- Keeps the two bearings of a conveyor roller from wandering inward along their fixed shaft.
- The shaft is 25 mm in diameter.
- The bearings' inner rings have a 33.6 mm outside diameter, and their facing sides stand 858 mm apart.
- A roller tube with a 34 mm bore turns round the part and must not touch it.
- The bearings must never be clamped endways, even with ordinary cutting tolerances.
- It carries no weight, only light side thrust from the skids.
- 120 a year.

Two limits fix the wall: the part must slide over a 25 mm shaft and stay clear of a 34 mm bore. Standard 30 × 2 tube in S235 does both, with 0.5 mm of radial clearance inside and 2 mm outside. Its end face bears on the inner ring alone.

The length is the real choice. Cut to exactly 858 mm, a tube slightly too long would force the rings apart and load the balls endways. At 856.8 mm there is 0.6 mm of float at each bearing, more than a saw's normal scatter, so the sawn ends only need deburring. The roller may shift by that much, which a skid does not notice.

CAD program (CadQuery, mm):

```python
"""Distance tube."""

import cadquery as cq

RIM_T = 14
RUNNER_SPAN, RUNNER_W, SKID_PLAY = 800, 50, 5
LANE_HALF = (RUNNER_SPAN + RUNNER_W) / 2 + SKID_PLAY
WHEEL_OUT = LANE_HALF + RIM_T
BEARING_W = 15
END_FLOAT = 0.6
DISTANCE_D, DISTANCE_WALL, DISTANCE_L = 30, 2, 2 * (WHEEL_OUT - BEARING_W - END_FLOAT)

bore = DISTANCE_D - 2 * DISTANCE_WALL
d = DISTANCE_D
length = DISTANCE_L

result = cq.Workplane("XY").circle(d / 2).circle(bore / 2).extrude(length)
```
